In a small planetary gearbox, three planet pins are pressed into the carrier at one end. This part supports their free ends and closes the carrier on the motor side. Datum: z 0 at the planet bearings' inner rings, positive toward the motor.

- Pins: 5 mm, on a 14.4 mm radius at 0, 120 and 240 degrees, ending at z 3.
- Carrier posts: M3 threads on an 18.5 mm radius at 60, 180 and 300 degrees, with their faces at z 0.5.
- The sun gear, 8.9 mm over its teeth, is passed through the middle at assembly.
- The fixed housing starts at z 4 inside a radius of 9 mm, and at z 7.5 from there to 24 mm. Round the carrier its bore is 49 mm.
- A Hall sensor sits in the housing on a 10.7 mm radius at 300 degrees. The carrier swings 44 degrees each way, and the sensor must tell apart poses 45 degrees apart. Magnets of 5 x 2 mm are in stock.
- Peak output torque 9 N m.
- 400 a year.

Each pin carries 9 / (3 x 0.0144) = 208 N, and half of it reaches this plate. Over 3 mm of a 5 mm pin that is 7 MPa, so a thin plate is enough. I turn it from 7075-T6 bar, 46 mm across and 3 mm thick, and mill the gear side.

Three bosses, 7.5 mm across and 0.5 mm high, touch only the bearings' inner rings, so the planets turn free of the plate. The pin holes are reamed through at 5 mm. Countersunk M3 screws leave the back flat. Near the bore it runs 0.5 mm from the housing. The 12 mm bore lets the sun gear through with 1.5 mm to spare all round.

Two magnet pockets, 5.1 mm across and 2.1 mm deep, open toward the sensor. They lie on a 9.5 mm radius, 33 degrees each side of it. With one north and one south pole facing out, the field changes sign across the travel and separates the poses. A floor of 0.9 mm remains under each.

The model, in CadQuery:

```python
"""Carrier plate.

Here z runs against the brief's: the planet bearings' inner rings are at z 57, and the motor lies toward lower z.
"""

import math
import cadquery as cq

CLEARANCE = {2.5: 2.7, 3: 3.4, 4: 4.5, 5: 5.5, 6: 6.6}
SUNK_HEAD = 2.24  # ISO 10642 head, in thread diameters


def sin(angle):
    return math.sin(math.radians(angle))


def cos(angle):
    return math.cos(math.radians(angle))


def polar(radius, *angles):
    return [(radius * cos(a), radius * sin(a)) for a in angles]


def spaced(count, first=0):
    return [first + 360 * k / count for k in range(count)]


def level(z):
    return cq.Workplane("XY", origin=(0, 0, z))


PLANET_BEARING_BORE = 5  # 625
MODULE = 0.6
SUN_TEETH = 12
PLANET_TEETH = 36
PLANET_CIRCLE, PLANET_ANGLES = MODULE * (SUN_TEETH + PLANET_TEETH) / 2, spaced(3)
PLANET_Z, PLANET_BOSS_R, PLANET_BOSS_H = 57, 3.75, 0.5
PLATE_Z = 53.5
POST_Z = PLANET_Z - PLANET_BOSS_H
CARRIER_R = 23
POSTS = polar(18.5, *spaced(3, 60))
SENSOR_ANGLE = 300
VANE, VANE_CIRCLE, VANE_SPREAD = (5, 2), 9.5, 33  # two magnets in the carrier plate, one with north toward it and one with south
PLANETS = polar(PLANET_CIRCLE, *PLANET_ANGLES)
VANES = polar(VANE_CIRCLE, SENSOR_ANGLE - VANE_SPREAD, SENSOR_ANGLE + VANE_SPREAD)
CARRIER_PLATE_SECTION = [
    (CARRIER_R, PLATE_Z),
    (CARRIER_R, POST_Z),
    (6, POST_Z),
    (6, PLATE_Z + 0.3),
    (6 + 0.3, PLATE_Z),
]
# the underside, looking up: y is reversed
UNDERSIDE = cq.Workplane(cq.Plane(origin=(0, 0, PLATE_Z), xDir=(1, 0, 0), normal=(0, 0, -1)))

plate = (
    cq.Workplane("XZ")
    .polyline(CARRIER_PLATE_SECTION)
    .close()
    .revolve(360, (0, 0, 0), (0, 1, 0))
    # three bosses bear on the planet bearings' inner rings
    .copyWorkplane(level(POST_Z))
    .pushPoints(PLANETS)
    .circle(PLANET_BOSS_R)
    .extrude(PLANET_BOSS_H)
    # planet pins
    .copyWorkplane(level(PLANET_Z))
    .pushPoints(PLANETS)
    .hole(PLANET_BEARING_BORE)
    # countersunk screws into the posts
    .copyWorkplane(UNDERSIDE)
    .pushPoints([(x, -y) for x, y in POSTS])
    .cskHole(CLEARANCE[3], SUNK_HEAD * 3, 90)
    # magnet pockets
    .copyWorkplane(UNDERSIDE)
    .pushPoints([(x, -y) for x, y in VANES])
    .hole(VANE[0] + 0.1, VANE[1] + 0.1)
)

result = plate
```
